Turning this spindle by hand raises and lowers the cutter of a robotic mower against 40 N, and the height must stay put under vibration. Let z = 0 be the underside of the cutter's stainless M12 x 1.75 nut at middle height, z up; the nut is 10.8 high and must stop positively after 5 mm either way, below against a 15 x 2 washer held by an M5 screw. The spindle turns in a plastic bearing of 10.25 mm bore from z = 48.3 to 65, sealed by a 7.5 x 1.5 O-ring. Above it a knob with a square socket, 9 deep and narrowing from 7.8 mm at the mouth to 7.6, is held by an M4 screw. Both screws have a dry locking patch. Rain can reach the top end. We need 20,000 a year.

The thread must hold its own setting and never rust or seize in a stainless nut, so I turn it from free-cutting brass. With a 3 degree lead angle it locks itself at any usual friction, as long as nothing shakes it. Vibration can rob the thread of that friction; 40 N then turns the spindle with up to 40 x 1.75 / (2 x 3.14) = 11 N mm, which the drag of the O-ring must hold alone, as the knob's rub on the bearing is shaken loose too. A trial on a running mower has to show that it does. At a friction of 0.2, raising 40 N takes about 0.11 N m, 0.06 in the thread and 0.05 where the knob rubs on the bearing, and the O-ring's drag besides.

- **Stops:** the thread runs from z = -5 to a 16 mm shoulder at z = 15.8. The washer on the tip and that shoulder give the nut exactly 5 mm each way. A relief groove lets the thread finish before the shoulder.
- **Bearing:** the 16 mm body ends at z = 48, 0.3 mm under the bearing, and takes upward pushes. A 10 mm journal runs through it.
- **Seal:** the groove is 7.7 mm in diameter. It leaves 1.28 mm for a 1.5 mm ring, a squeeze of 15%.
- **Drive:** four flats, 7.5 mm across, are milled on the top end for the knob.
- **Ends:** tapped M5, 10 deep, and M4, 8 deep.

The part in FreeCAD (millimetres):

```python
"""Height screw. Here z is measured from the ground: the brief's z = 0 is at NUT_Z, 152."""

import FreeCAD as App
import Part
from FreeCAD import Vector

KNOB_DECK_Z = 216
CUT_RANGE = 5
LEAD_D = 12
NUT_H = 10.8
NUT_Z = 152
LEAD_TIP_Z, LEAD_SHOULDER_Z = NUT_Z - CUT_RANGE, NUT_Z + NUT_H + CUT_RANGE  # the nut runs from a washer on the tip to the shoulder
JOURNAL_Z, LEAD_RING_Z, LEAD_TOP_Z = 200, 208, 226
LEAD_BODY_D, JOURNAL_D, JOURNAL_SQUARE = 16, 10, 7.5
KNOB_Z = KNOB_DECK_Z + 1


def post(d, z0, z1):
    """A boss or hole of diameter d from z0 to z1."""
    return Part.makeCylinder(d / 2, abs(z1 - z0), Vector(0, 0, min(z0, z1)))


def turned(profile):
    """A solid of revolution about z, from its corners (r, z)."""
    points = [Vector(r, 0, z) for r, z in profile]
    face = Part.Face(Part.makePolygon(points + points[:1]))
    return face.revolve(Vector(0, 0, 0), Vector(0, 0, 1), 360)


LEAD_RELIEF = (LEAD_SHOULDER_Z - 3.5, LEAD_SHOULDER_Z, 9.4)  # from z, to z, diameter
RING_GROOVE = (LEAD_RING_Z - 1, LEAD_RING_Z + 1, 7.7)
KNOB_TAP_L, TIP_TAP_L = 8, 10


def groove(z0, z1, d):
    return post(d + 6, z0, z1).cut(post(d, z0, z1))


def flat(across_flats, z0, z1):
    return Part.makeBox(across_flats / 2, 2 * across_flats, z1 - z0, Vector(across_flats / 2, -across_flats, z0))


screw = turned([
    (0, LEAD_TIP_Z),
    (LEAD_D / 2 - 1.2, LEAD_TIP_Z),
    (LEAD_D / 2, LEAD_TIP_Z + 1.2),
    (LEAD_D / 2, LEAD_SHOULDER_Z),
    (LEAD_BODY_D / 2, LEAD_SHOULDER_Z),
    (LEAD_BODY_D / 2, JOURNAL_Z),
    (JOURNAL_D / 2, JOURNAL_Z),
    (JOURNAL_D / 2, LEAD_TOP_Z - 0.5),
    (JOURNAL_D / 2 - 0.5, LEAD_TOP_Z),
    (0, LEAD_TOP_Z),
])
screw = screw.cut(groove(*LEAD_RELIEF))
screw = screw.cut(groove(*RING_GROOVE))
for angle in (0, 90, 180, 270):
    side = flat(JOURNAL_SQUARE, KNOB_Z - 0.5, LEAD_TOP_Z)
    screw = screw.cut(side.rotated(Vector(0, 0, 0), Vector(0, 0, 1), angle))
screw = screw.cut(post(5, LEAD_TIP_Z, LEAD_TIP_Z + TIP_TAP_L))
screw = screw.cut(post(4.2, LEAD_TIP_Z, LEAD_TIP_Z + TIP_TAP_L + 3))
screw = screw.cut(post(4, LEAD_TOP_Z, LEAD_TOP_Z - KNOB_TAP_L))
screw = screw.cut(post(3.3, LEAD_TOP_Z, LEAD_TOP_Z - KNOB_TAP_L - 3))

result = screw.removeSplitter()
Part.show(result)
```
